- Lies between a transformer's yoke and the steel channel that clamps it. It spreads the pressure and keeps the two apart electrically, since the core may be earthed at one point only.
- Datum: the yoke's mid-length, at its outer edge (the edge away from the coils).
- The channel's web is 125 high from that edge, and longer than the core.
- Four binding bands, 20 wide and 1.5 thick, cross the yoke's face at ±95 and ±185. They lie on it from the outer edge to 100 up, and must not be squeezed.
- Clamping tubes, 20 in diameter, cross at ±372.
- Pressure at the ends, where it is highest: up to 0.7 MPa when fitted, about 0.4 MPa after drying.
- Works in oil at up to about 100 °C; dried at 110 °C first.
- 4,000 needed a year.

Pressboard suits this place: it insulates, soaks up oil and bears 0.7 MPa easily. At 2 mm it is thicker than the 1.5 mm bands, so the clamp's force goes through the liner and the bands stay free by 0.5 mm.

The sheet is as high as the web, 125. Its length of 700 ends at ±350, which is 12 mm short of the clamping tubes. Four notches at ±95 and ±185 are 24 wide, which leaves each hand-wound band 2 mm a side, and 104 high, just past the band's flat run. They are open at the outer edge. The 21 mm left above them joins everything into one piece, which is placed in one go instead of five loose pads.

With a flat outline and no holes, a steel-rule die cuts it in one stroke.

CAD program (FreeCAD, mm):

```python
"""Clamp liner. It is notched for the yoke's bands."""

import FreeCAD as App
import Part
from FreeCAD import Vector

PAD_T = 2  # the liner's thickness
CLAMP_H = 125
BAND_W = 20
BAND_XS = (-185, -95, 95, 185)
LINER_L, LINER_NOTCH_W, LINER_NOTCH_H = 700, BAND_W + 4, 104

liner = Part.makeBox(LINER_L, PAD_T, CLAMP_H, Vector(-LINER_L / 2, -PAD_T, 0))
notches = [
    Part.makeBox(LINER_NOTCH_W, PAD_T, LINER_NOTCH_H, Vector(x - LINER_NOTCH_W / 2, -PAD_T, 0))
    for x in BAND_XS
]
liner = liner.cut(notches)

result = liner
Part.show(result)
```
